Two plates in a stand's fine adjustment rock against each other through 19 degrees. They need a pivot between them.

- Each plate is 15 mm wide. Their flat faces are 3 mm apart when parallel, and the pivot's axis lies midway.
- Each plate has two open seats of 4 mm diameter, centred on that axis. They run in from both sides and leave a flat land 7.75 mm long in the middle.
- A spring presses the plates together; the pivot carries up to about 330 N.
- The plates must stay in line sideways within 0.3 mm, without binding.
- Nothing may project past the plates' sides.
- Oil and coolant mist reach the joint.
- 10,000 are needed a year.

A plain pin would rock well but let the plates slide sideways. The lands offer a way to stop that: I give the pin a waist that straddles them.

The waist is 8 mm long, so the 7.75 mm lands have 0.25 mm of end play. At 2.8 mm diameter it clears each land by 0.1 mm, and the load stays on the seats.

Both ends are 3.96 mm in diameter, a close fit in the 4 mm seats. Each bears over about 3.3 mm. The seats are 2.65 mm wide at the plate face, so 330 N gives 330 / (2 x 3.3 x 2.65) = 19 MPa. The seats face each other, so the pin is squeezed rather than bent.

It is 15 mm long, as wide as the plates, with 0.2 mm chamfers. Left loose, it could shift by half its end play and stand out 0.125 mm. So it is set level with one plate and fixed in that plate's seats with retaining compound; the other plate rocks on it. The compound also keeps the pin in place if an overload lifts the other plate. C45 is turned complete, parted off and nickel-plated against rust.

The model, in CadQuery:

```python
"""Fulcrum pin."""

import cadquery as cq

ROCKER_W = 15
FULCRUM_D = 4
FULCRUM_PLAY = 0.04
WAIST_D = 2.8
WAIST_L = 8
LEAD = 0.2
FULCRUM_R = (FULCRUM_D - FULCRUM_PLAY) / 2
FULCRUM_END = [(WAIST_D / 2, WAIST_L / 2), (FULCRUM_R, WAIST_L / 2), (FULCRUM_R, ROCKER_W / 2 - LEAD), (FULCRUM_R - LEAD, ROCKER_W / 2)]
FULCRUM_PIN = [(r, -z) for r, z in FULCRUM_END[::-1]] + FULCRUM_END

result = (
    cq.Workplane("XZ")
    .polyline([(0, -ROCKER_W / 2), *FULCRUM_PIN, (0, ROCKER_W / 2)])
    .close()
    .revolve(360, (0, 0, 0), (0, 1, 0))
)
```
